One shaft in a tool changer's oil-filled drive box turns once per change and carries everything that times the arm. Measured along it from the middle of the swing cam, the parts with 36 mm bores are the swing cam (-32 to +32 mm), the lift cam (-76 to -52) and a worm wheel (-140 to -96), with spacers between and a 3 mm sensor disc ending at -143; all three drive through 10 mm keyways and must keep their angles to each other. Tapered bearings of 25 mm bore and 16.25 mm width sit outside +40.75 and -154.75 mm; the wheel brings up to 200 N m, and in a jam at rest the lift cam pushes sideways with 5.4 kN at -69 mm, the swing cam pushes 5 kN either way along the shaft, 90 mm off its axis, and 1,500 shafts are needed a year.

The three driven parts must stay in time, so one key seat, 160 mm long and 5 mm deep, serves them all. It is milled in one pass and leaves no angle error between separate seats.

The swing cam's thrust acts off the axis and bends the shaft most, with about 5,000 x 90 x 154.75 / 195.5 = 356 N m; the lift cam's side load brings 261 N m. A jam can bring both at once, and in one plane they add up to 261 + 5,000 x 0.09 x 85.75 / 195.5 = 458 N m at the lift cam. Taking the keyed section as a 31 mm round, that gives 157 MPa, or 167 MPa with the wheel's 200 N m of torsion, still comfortable for 42CrMo4.

The shaft is turned from both ends. A 46 mm collar at +32 mm takes the stack's thrust, and an M30 x 1.5 thread at the other end lets a nut clamp everything against it. The thread's relief starts inside the sensor disc, so the nut bears on the disc and not on a step. A 31 mm shoulder stops the right bearing, and the end of the thread stops the left one. Both 25 mm seats are ground between centres, 0.02 mm oversize for a press fit.

The model, in CadQuery:

```python
"""Camshaft."""

import cadquery as cq

M30F = (30, 1.5)
LEAD_IN = 0.5
CASE_X = (-156, 60)
COVER_T = 18
COVER_FACE = CASE_X[0] - COVER_T
CAMSHAFT_D = 36
CAMSHAFT_COLLAR = 46
BEARING = (25, 52, 16.25)
CUP_SUNK = 3
JOURNAL = BEARING[0] + 0.02
CAM_SEATS = (COVER_FACE + CUP_SUNK + BEARING[2], CASE_X[1] - CUP_SUNK - BEARING[2])
GLOBOID_W = 64
WHEEL_HUB = (68, -24, 20)
WORM_X = -116
WORM_BODY = 31
FLAG_T = 3
FLAG_X = WORM_X + WHEEL_HUB[1] - FLAG_T
CAM_KEY = (10, 8, 160, 5)
CAM_KEY_X = -54


def stepped(start, *steps, edge=LEAD_IN):
    """The outline (r, z) of a turned surface from steps (diameter, end), with its outside corners chamfered."""
    points = []
    for k, (d, end) in enumerate(steps):
        rises = [(d - steps[j][0]) / 2 if 0 <= j < len(steps) else 9 for j in (k - 1, k + 1)]
        low, high = (min(edge, rise / 2) if rise > 0.3 else 0 for rise in rises)
        points += [(d / 2 - low, start), (d / 2, start + low), (d / 2, end - high), (d / 2 - high, end)]
        start = end
    return list(dict.fromkeys(points))


def keyseat(d, key, z):
    return (
        cq.Workplane("YZ")
        .workplane(offset=d / 2 - key[3])
        .center(0, z)
        .slot2D(key[2], key[0], 90)
        .extrude(key[1])
    )


CAMSHAFT_RELIEF = (M30F[0] - 2.5, FLAG_X - 1.5, FLAG_X + 1)
CAMSHAFT = stepped(
    CAM_SEATS[0] - BEARING[2], (JOURNAL, CAM_SEATS[0]), (M30F[0], CAMSHAFT_RELIEF[1]), CAMSHAFT_RELIEF[::2], (CAMSHAFT_D - 0.04, GLOBOID_W / 2),
    (CAMSHAFT_COLLAR, CAM_SEATS[1] - 2), (WORM_BODY, CAM_SEATS[1]), (JOURNAL, CAM_SEATS[1] + BEARING[2]),
)

shaft = (
    cq.Workplane("XZ")
    .polyline([*CAMSHAFT, (0, CAMSHAFT[-1][1]), (0, CAMSHAFT[0][1])])
    .close()
    .revolve(360, (0, 0), (0, 1))
    .cut(keyseat(CAMSHAFT_D, CAM_KEY, CAM_KEY_X))
)

result = shaft
```
